- Purpose: the head and back of a ladybird cat toy. The works must show through, and it closes them in from above.
- Datum (mm): x from the nose, y from the centre line, z from the floor.
- Soft covering, bonded on: 0.7 thick, outside radius up to 8.55 about z 8.7, lower edge of the back z 9.1. It leaves the head, six side spots, a centre spot and a stripe open, to be filled flush. Its legs root at y 5.7 to 8.1.
- Lower housing: 9.4 wide, walls 1.1, with a 0.5 step from z 9.1 to 9.6, along which this part is cemented on. Pin 1.2 × 1.2 at x 2.4; boss 3.4 across at x 37.65, top z 10.4.
- Motor: 6 across, x 8.4 to 18.4, axis z 6.5. Its weight sweeps 6 across at x 4.25 to 6.75.
- Switch: 6.8 across the toy, centre x 21.05, top z 6.9; pushed up with 20 N, up to 1 off centre.
- Cell: 11.6 × 5.4 on edge, x 30.1, z 8.15. The contacts beside it reach z 13.6.
- Yearly need: 500,000.

People should see the works, so this is a clear ABS grade, moulded in a polished tool that opens straight up. The head is a dome of 6.5 mm radius with a 1.0 mm wall. The back is sunk by the covering's 0.7 mm except at the spots and the stripe, where pads rise flush and key the covering.

Everything that holds the works down hangs from the roof along the same draw: walls over the housing's, ribs across the motor, and two saddles bored 0.1 mm clear of the cell. Two posts end 0.1 above the switch, 5.4 apart; one takes up to 20 × 3.7 / 5.4 = 13.7 N on about 1.1 mm²: 12 MPa.

The hollow is only 11.2 wide at the edge, so every leg roots under solid plastic. That makes the sides up to about 2.2 mm thick. They may sink, but the covering hides it. The head is bare, and there walls and ribs 1.1 mm thick and a solid nose boss would sink visibly into a roof of only 1.0 mm. So in the head the walls and ribs are 0.5 mm thick at the foot, and their draft brings them to 0.6 at the roof, 60% of its thickness. Thinned at the roof alone, they would lock on the core. At the nose stand two cheeks as thin, and the pin's slot runs between them up to the roof. The thin walls no longer cover the top of the housing's step in the head; there the cement holds on the step's side and foot. A slot takes the nose pin and a socket the boss.

The model, in FreeCAD:

```python
"""Upper shell."""

import math
import FreeCAD as App
import Part
from FreeCAD import Vector

SKIN = 0.7
ROOF = 1  # of the upper shell
WALL = 1.1  # of the box round the works
RIB, ROOT_R = 1.1, 0.3
HEAD_RIB = 0.5  # walls and ribs in the bare head, at their foot; draft brings them to 0.6 at its roof
DRAFT, RIB_DRAFT = 1, 0.5
PLAY = 0.1  # on each side of a moulded fit
LEAD_IN, LEAD_IN_ANGLE = 0.4, 25  # at the mouths of pockets and slots
EDGE_Z = 9.1  # lower edge of the upper shell
HEAD_X, HEAD_Z, HEAD_R = 7.1, 10, 6.5
BACK_PLAN = [(6.5, 5.5), (9, 6.5), (12, 7.4), (16, 8.1), (21, 8.45), (26, 8.55), (31, 8.3), (35, 7.6), (38, 6.25), (40.2, 3.9), (41.2, 0)]
NECK_ANGLE = 25
BACK_HALF = max(y for _, y in BACK_PLAN)
CROWN_X, BACK_AXIS_Z = 28, 8.7
CROWN_Z = BACK_AXIS_Z + BACK_HALF
BACK_PITCH = 1.5  # nose down
RIM_Z0 = 8.2
RIM_Z1 = 9.6
SPOTS = [(15.2, 4.8, 3.8, 3.4), (22.7, 5.3, 2.4, 2.2), (32, 4.6, 6.8, 4.5)]  # x, y, length, width
CENTRE_SPOT_X, CENTRE_SPOT_D = 22.8, 4.3
SPINE_W, SPINE_BLEND = 1.4, 0.8
FLARE_X0, FLARE_X1, FLARE_END, FLARE_W = 30.5, 39.5, 40.1, 5.4
AXIS_Z = 6.5
MOTOR_X = 8.4  # front face
MOTOR_D, MOTOR_L = 6, 10
MOTOR_END = MOTOR_X + MOTOR_L
CRADLE_X = [11.7, 16.7]
WEIGHT_L = 2.5
WEIGHT_GAP = 0.55
WEIGHT_X = MOTOR_X - WALL - WEIGHT_GAP - WEIGHT_L
SWITCH_W = 3.5
SWITCH_H = 3.5
KERB_T = 0.7
SWITCH_X, SWITCH_Z = MOTOR_END + KERB_T + 2 * PLAY + SWITCH_W / 2, AXIS_Z - MOTOR_D / 2 - PLAY
SWITCH_TOP = SWITCH_Z + SWITCH_H
CELL_D = 11.6
CELL_X, CELL_Z = 30.1, 8.15
POCKET_D, POCKET_W = 11.9, 5.6
BOX_W, WELL_R = 9.4, 1.5
WELL_X0, WELL_X1 = CELL_X - POCKET_D / 2, CELL_X + POCKET_D / 2
KEEL_Z = 1.2
SEAM_Z = AXIS_Z + MOTOR_D / 2 + PLAY  # of the two shells
LIP = 0.5  # step along the seam, down to the upper shell's edge
HATCH_W = 11.2
TIE_X = [5.4, CRADLE_X[0], 19, 26]  # ribs from the box to the shell's side
NOSE_PIN_X = 2.4
PIN_D = 1.2
SADDLE_Y, SADDLE_Z = 1.3, 12  # ribs over the cell
POST_Y = 2.2  # a post over each end of the switch takes the finger's push
SCREW_L = 8
SCREW_HEAD_H = 1.2
SCREW_X, EAR_Z = WELL_X1 + 1.6, KEEL_Z + SCREW_HEAD_H
BOSS_D = 3.4
BOSS_Z1 = EAR_Z + SCREW_L
CONTACT_W = 6.6
CONTACT_H = 7.8
CONTACT_Z = 5.8
SLOT_L = CONTACT_W + 2 * PLAY
FAR = 30  # reaches through everything


def line(a, b):
    return Part.LineSegment(a, b).toShape()


def arc(a, b, c):
    return Part.Arc(a, b, c).toShape()


def block(x0, x1, y0, y1, z0, z1, draft=-RIB_DRAFT):
    """A rib or pocket that has these sizes at z0 and widens toward z1."""
    y0, y1 = sorted((y0, y1))
    inset = abs(z1 - z0) * math.tan(math.radians(draft))
    (low, a), (high, b) = sorted([(z0, 0), (z1, inset)])
    # The wedge narrows along its y axis, which is then turned upright
    wedge = Part.makeWedge(x0 + a, low, -y1 + a, -y1 + b, x0 + b,
                           x1 - a, high, -y0 - a, -y0 - b, x1 - b)
    return wedge.rotated(Vector(0, 0, 0), Vector(1, 0, 0), 90)


def cross_rib(x0, x1, width, z0, z1, draft=-RIB_DRAFT):
    return block(x0, x1, -width / 2, width / 2, z0, z1, draft)


def wall_plan(z, inset=0):
    """The box's two long walls and its end wall."""
    start, end = -WELL_R, WELL_X1 + WALL - inset
    half, r = BOX_W / 2 - inset, WELL_R - inset
    x, y, m = end - r, half - r, r * math.sqrt(0.5)
    return Part.Wire([
        line(Vector(start, -half, z), Vector(x, -half, z)),
        arc(Vector(x, -half, z), Vector(x + m, -y - m, z), Vector(end, -y, z)),
        line(Vector(end, -y, z), Vector(end, y, z)),
        arc(Vector(end, y, z), Vector(x + m, y + m, z), Vector(x, half, z)),
        line(Vector(x, half, z), Vector(start, half, z)),
        line(Vector(start, half, z), Vector(start, -half, z)),
    ])


def wall_prism(inset, z0, z1, draft=0):
    """The box's plan drawn at z0 and carried up or down to z1, narrowing by the draft."""
    narrowing = abs(z1 - z0) * math.tan(math.radians(draft))
    return Part.makeLoft([wall_plan(z0, inset), wall_plan(z1, inset + narrowing)], True, True)


def chords(points):
    return [(b - a).Length for a, b in zip(points, points[1:])]


def slopes(points, ends):
    """Derivatives, by chord length, of the smooth cubic spline through the points with these end tangents."""
    h = chords(points)
    factors, terms = [0.0], [ends[0]]
    for i in range(1, len(points) - 1):
        before, after = h[i - 1], h[i]
        right = ((points[i] - points[i - 1]) * (after / before) + (points[i + 1] - points[i]) * (before / after)) * 3
        pivot = 2 * (before + after) - after * factors[-1]
        terms.append((right - terms[-1] * after) * (1 / pivot))
        factors.append(before / pivot)
    found = [ends[1]]
    for factor, term in zip(factors[::-1], terms[::-1]):
        found.append(term - found[-1] * factor)
    return found[::-1]


def spline(points, ends):
    h, d = chords(points), slopes(points, ends)
    poles, knots = [points[0]], [0.0]
    for i, length in enumerate(h):
        poles += [points[i] + d[i] * (length / 3), points[i + 1] - d[i + 1] * (length / 3)]
        knots.append(knots[-1] + length)
    poles.append(points[-1])
    inner = len(points) - 2
    curve = Part.BSplineCurve()
    curve.buildFromPolesMultsKnots(poles, [4] + [2] * inner + [4], knots, False, 3)
    for i in range(2, inner + 2):
        curve.removeKnot(i, 1, 1e-6)
    return curve.toShape()


def back(inset=0):
    """The back above the shell's edge, or the same so far under its surface."""
    neck = math.radians(NECK_ANGLE)
    ends = [Vector(math.cos(neck), 0, -math.sin(neck)), Vector(0, 0, 1)]
    outline = [Vector(x, 0, -y) for x, y in BACK_PLAN]
    points = [p + Vector(-t.z, 0, t.x) * (inset / t.Length) for p, t in zip(outline, slopes(outline, ends))]
    closing = Part.makePolygon([points[-1], Vector(points[0].x, 0, 0), points[0]])
    profile = Part.Face(Part.Wire([spline(points, ends)] + closing.Edges))
    turned = profile.revolve(Vector(0, 0, 0), Vector(1, 0, 0), 360)
    pitch = App.Placement(Vector(CROWN_X, 0, BACK_AXIS_Z), App.Rotation(Vector(0, 1, 0), -BACK_PITCH))
    turned.Placement = pitch * App.Placement(Vector(-CROWN_X, 0, 0), App.Rotation())
    return turned.common(Part.makeBox(3 * FAR, 2 * FAR, FAR, Vector(-FAR, -FAR, EDGE_Z)))


def dome(inset=0):
    """The head: half a ball on a short, drafted skirt."""
    r = HEAD_R - inset

    def on_ball(angle):
        a = math.radians(angle)
        return Vector(HEAD_X + r * math.cos(a), 0, HEAD_Z + r * math.sin(a))

    top, side = Vector(HEAD_X, 0, HEAD_Z + r), on_ball(180 - DRAFT)
    foot = Vector(side.x - (side.z - EDGE_Z) * math.tan(math.radians(DRAFT)), 0, EDGE_Z)
    ball = arc(top, on_ball(135), side)
    skirt = Part.makePolygon([side, foot, Vector(HEAD_X, 0, EDGE_Z), top])
    profile = Part.Face(Part.Wire([ball] + skirt.Edges))
    return profile.revolve(Vector(HEAD_X, 0, 0), Vector(0, 0, 1), 360)


def windows():
    """The spots and the flared spine, as upright prisms."""
    z = RIM_Z1 + ROOF
    half, spot_r = SPINE_W / 2, CENTRE_SPOT_D / 2

    def at(x, y):
        return Vector(x, y, z)

    # Blends between the spine and the centre spot
    blend_y = half + SPINE_BLEND
    blend_x = math.sqrt((spot_r + SPINE_BLEND) ** 2 - blend_y ** 2)
    share = spot_r / (spot_r + SPINE_BLEND)

    def blend(side):
        centre = at(CENTRE_SPOT_X + side * blend_x, blend_y)
        on_spine = at(centre.x, half)
        on_spot = at(CENTRE_SPOT_X + side * blend_x * share, blend_y * share)
        toward = (on_spine - centre) + (on_spot - centre)
        return on_spine, centre + toward * (SPINE_BLEND / toward.Length), on_spot

    left, right = blend(-1), blend(1)
    # The flare leaves the spine at a tangent
    run, rise = FLARE_X1 - FLARE_X0, (FLARE_W - SPINE_W) / 2
    flare_r = (run ** 2 + rise ** 2) / (2 * rise)
    turn = math.asin(run / flare_r) / 2
    flare_mid = at(FLARE_X0 + flare_r * math.sin(turn), half + flare_r * (1 - math.cos(turn)))
    upper = [
        line(at(HEAD_X, half), left[0]),
        arc(*left),
        arc(left[2], at(CENTRE_SPOT_X, spot_r), right[2]),
        arc(*right[::-1]),
        line(right[0], at(FLARE_X0, half)),
        arc(at(FLARE_X0, half), flare_mid, at(FLARE_X1, FLARE_W / 2)),
    ]
    lower = [e.mirror(Vector(0, 0, 0), Vector(0, 1, 0)) for e in upper]
    tail = arc(at(FLARE_X1, FLARE_W / 2), at(FLARE_END, 0), at(FLARE_X1, -FLARE_W / 2))
    front = line(at(HEAD_X, -half), at(HEAD_X, half))
    wires = [Part.Wire(upper + [tail] + lower[::-1] + [front])]
    for x, y, length, width in SPOTS:
        for side in (1, -1):
            wires.append(Part.Wire([Part.Ellipse(at(x, side * y), length / 2, width / 2).toShape()]))
    return Part.makeCompound([Part.Face(w).extrude(Vector(0, 0, CROWN_Z + ROOF - z)) for w in wires])


def shell_outside():
    """The upper shell as a solid: the dome, and the back sunk by the skin's thickness but for its pads."""
    pads = back().common(windows())
    return back(SKIN).fuse(pads.Solids + [dome()]).removeSplitter()


def switch_posts(top):
    """Two ribs down the walls, as far up as top; below the seam they taper to pass inside the lower shell."""
    inside, foot = BOX_W / 2 - WALL, SWITCH_TOP + PLAY
    post = block(SWITCH_X - RIB / 2, SWITCH_X + RIB / 2, POST_Y, inside + WALL / 2, foot, top)
    corners = [(inside - 3 * PLAY, foot), (inside - PLAY, SEAM_Z), (BOX_W, SEAM_Z), (BOX_W, foot), (inside - 3 * PLAY, foot)]
    relief = Part.Face(Part.makePolygon([Vector(0, y, z) for y, z in corners]))
    post = post.cut(relief.extrude(Vector(FAR, 0, 0)))
    return post.fuse(post.mirror(Vector(0, 0, 0), Vector(0, 1, 0)))


def roof_fittings():
    """What hangs from the roof: the upper walls of the box, their ribs and the cheeks for the nose pin."""
    inside = BOX_W - 2 * WALL
    span = BOX_W - 2 * HEAD_RIB + PLAY  # of the cross ribs, into the head's thin walls
    # Walls, tied to the shell's sides
    parts = wall_prism(0, RIM_Z0, CROWN_Z, -RIB_DRAFT)
    ties = []
    for x in TIE_X:
        half = (HEAD_RIB if x < HEAD_X else RIB) / 2
        for side in (1, -1):
            ties.append(block(x - half, x + half, side * (BOX_W - LIP) / 2, side * BACK_HALF, RIM_Z0, CROWN_Z))
    parts = parts.fuse(ties)
    parts = parts.cut(wall_prism(WALL, SEAM_Z, CROWN_Z + ROOF, RIB_DRAFT))
    # Thinner walls in the bare head, as far as the first rib over the motor
    parts = parts.cut(cross_rib(0, CRADLE_X[0], BOX_W - 2 * HEAD_RIB, SEAM_Z, CROWN_Z + ROOF, RIB_DRAFT))
    # Step for the lower shell's lip
    parts = parts.cut(wall_prism(LIP - PLAY, SEAM_Z, RIM_Z0))
    # Lead-in over the contacts
    parts = parts.cut(cross_rib(CELL_X - SLOT_L / 2 - RIB, CELL_X + SLOT_L / 2 + RIB, inside - PLAY, SEAM_Z + LEAD_IN, SEAM_Z, -LEAD_IN_ANGLE))
    # Bulkhead, and ribs that shut the motor in
    ribs = [cross_rib(MOTOR_X - PLAY / 2 - HEAD_RIB, MOTOR_X - PLAY / 2, span, SEAM_Z, CROWN_Z)]
    for x in CRADLE_X:
        ribs.append(cross_rib(x - RIB / 2, x + RIB / 2, span, SEAM_Z, CROWN_Z))
    parts = parts.fuse(ribs).removeSplitter()
    upright = [e for e in parts.Edges if e.Length > 3 and abs(e.Vertexes[-1].Z - e.Vertexes[0].Z) > 0.99 * e.Length]
    roots = [e for e in upright if WEIGHT_X < e.CenterOfMass.x < MOTOR_END and inside / 2 - ROOT_R < abs(e.CenterOfMass.y) < span / 2]
    parts = parts.makeFillet(ROOT_R, roots)
    # Saddles over the cell, and a stop over each contact's bridge
    stops = [switch_posts(CROWN_Z)]
    for side in (1, -1):
        stops.append(block(WELL_X0 + WALL / 2, WELL_X1 + PLAY, side * SADDLE_Y - RIB / 2, side * SADDLE_Y + RIB / 2, SADDLE_Z, CROWN_Z))
        stops.append(block(CELL_X - RIB / 2, CELL_X + RIB / 2, side * (POCKET_W / 2 + 2 * PLAY), side * (BOX_W - WALL) / 2, CONTACT_Z + CONTACT_H + PLAY, CROWN_Z))
    parts = parts.fuse(stops)
    cell = Part.makeCylinder(CELL_D / 2 + PLAY, POCKET_W)
    cell.Placement = App.Placement(Vector(CELL_X, POCKET_W / 2, CELL_Z), App.Rotation(Vector(1, 0, 0), 90))
    parts = parts.cut(cell)
    # Two cheeks at the nose; the pin's slot runs between them up to the roof
    cheeks = []
    for side in (1, -1):
        cheek = side * (PIN_D / 2 + PLAY)
        cheeks.append(block(0, NOSE_PIN_X + RIB, cheek, cheek + side * HEAD_RIB, SEAM_Z, CROWN_Z))
    return parts.fuse(cheeks)


def slot_plan(z, r):
    x0, x1 = SCREW_X - BOSS_D / 2, SCREW_X
    return Part.Wire([
        line(Vector(x0, -r, z), Vector(x1, -r, z)),
        arc(Vector(x1, -r, z), Vector(x1 + r, 0, z), Vector(x1, r, z)),
        line(Vector(x1, r, z), Vector(x0, r, z)),
        arc(Vector(x0, r, z), Vector(x0 - r, 0, z), Vector(x0, -r, z)),
    ])


def shell_hollow():
    """The free room under the upper shell, with an open slot for the nose pin and a socket for the screw's boss.
    Its sides stand upright over those of the opening in the skin's underside, so that the skin's ledge and every leg's root lie under solid shell."""
    room = back(SKIN + ROOF).common(cross_rib(0, 2 * FAR, HATCH_W, EDGE_Z, CROWN_Z, RIB_DRAFT))
    room = room.fuse(dome(ROOF))
    room = room.cut(roof_fittings())
    socket_z, socket_r = BOSS_Z1 + 2 * PLAY, BOSS_D / 2 + PLAY
    mouth_r = socket_r + (socket_z - EDGE_Z) * math.tan(math.radians(2 * DRAFT))
    socket = Part.makeLoft([slot_plan(EDGE_Z, mouth_r), slot_plan(socket_z, socket_r)], True, True)
    return room.fuse(socket)


shell = shell_outside().cut(shell_hollow())
shell = shell.fuse(switch_posts(SEAM_Z)).removeSplitter()

result = shell
Part.show(result)
```
